Please design the piece that holds a tubular linear motor under its slide. The motor is a steel tube of 37 mm diameter. Take its axis as datum.

The slide's mounting face lies 25 mm above the axis. It is the bottom of a seat 5 mm deep, between walls 43.1 mm apart that are straight for 52 mm. Four M4 clearance holes come through it from above, at ±19 mm along and ±16.5 mm across.

Everything travels inside a channel: its walls are 22.5 mm either side of the axis, and its floor is 31 mm below. Nothing may touch them.

The motor pushes with up to 255 N along its axis, in both directions, and sheds its heat through this piece. It must come out lengthwise for service. We need 100 a year.

The tube has to be gripped hard, cooled, and still slide out. A slit clamp does all three: the bore surrounds the motor over 52 mm, the full straight length of the seat.

I mill it from aluminium 6061, which conducts heat well. It is 43 mm wide, so it drops between the seat's walls with 0.1 mm of play and leaves 1 mm to each channel wall. That leaves 3 mm beside the bore. The lower flanks slope in at 45 degrees and keep the same 3 mm, so both arms can bend as they close.

The 3.2 mm slit opens downward through a lug 22 mm wide, which ends 1 mm above the floor. Two M4 screws cross it. Even at 2 kN each, with a friction of 0.15 on two sides, they hold 2 x 4,000 x 0.15 = 1,200 N against 255 N. Four M4 threads in the top take the slide's screws. The slit is cut late, so that the block is still stiff when it is bored.

The model, in CadQuery:

```python
"""Motor clamp."""

import cadquery as cq

PITCH = {2: 0.4, 2.5: 0.45, 3: 0.5, 4: 0.7, 5: 0.8, 6: 1, 8: 1.25, 10: 1.5}
CLEAR_D = {2: 2.2, 2.5: 2.9, 3: 3.4, 4: 4.5, 5: 5.5, 6: 6.6, 8: 9}
LEAD_IN = 0.4
RAIL_Z = 52
ROD_Z = 45
MGN12 = dict(name="MGN12H", w=12, h=8, pitch=25, sunk=4.5, block_w=27, block_l=45.4, high=13, under=3, screws=(20, 20), thread=3.5)
SLIDE_Z = RAIL_Z + MGN12["high"]
STATOR_D = 37
MCLAMP_L, MCLAMP_W, MCLAMP_LOW, MCLAMP_LUG, MCLAMP_SLIT = 52, 43, 30, 22, 3.2
MCLAMP_SCREWS = (38, 33)
MCLAMP_PINCH = (34, 25)
MCLAMP_SUNK = 5


def tap(points, m, depth):
    """A blind thread; its core hole goes on for two pitches."""
    thread = points.circle(m / 2).extrude(-depth)
    core = points.circle((m - PITCH[m]) / 2).extrude(-(depth + 2 * PITCH[m]))
    return thread.union(core)


def make_motor_clamp():
    """Grips the stator under a slide; the origin lies on the motor's axis."""
    top, half, lug = SLIDE_Z + MCLAMP_SUNK - ROD_Z, MCLAMP_W / 2, MCLAMP_LUG / 2
    part = (
        cq.Workplane("YZ")
        .polyline([(half, top), (-half, top), (-half, -9), (-lug, -19.5), (-lug, -MCLAMP_LOW), (lug, -MCLAMP_LOW), (lug, -19.5), (half, -9)])
        .close()
        .extrude(MCLAMP_L / 2, both=True)
        .edges("|X")
        .filter(lambda e: abs(e.Center().z + 19.5) < 0.01)
        .fillet(5.2)
    )

    # A fitted bore with its lead-in.
    part = part.cut(cq.Workplane("YZ").circle(STATOR_D / 2).extrude(MCLAMP_L / 2, both=True))
    part = part.faces(">X").edges(cq.selectors.RadiusNthSelector(-1)).chamfer(LEAD_IN)

    slit = cq.Workplane("XY", origin=(0, 0, -MCLAMP_LOW)).box(MCLAMP_L, MCLAMP_SLIT, MCLAMP_LOW, centered=(True, True, False))
    part = part.cut(slit)

    screws = cq.Workplane("XY", origin=(0, 0, top)).rarray(*MCLAMP_SCREWS, 2, 2)
    part = part.cut(tap(screws, 4, 8))

    pinch = cq.Workplane("XZ", origin=(0, -lug, -MCLAMP_PINCH[1])).rarray(MCLAMP_PINCH[0], 1, 2, 1)
    part = part.cut(pinch.circle(4 / 2).extrude(-MCLAMP_LUG))
    part = part.cut(pinch.circle(CLEAR_D[4] / 2).extrude(-lug))
    return part


result = make_motor_clamp()
```
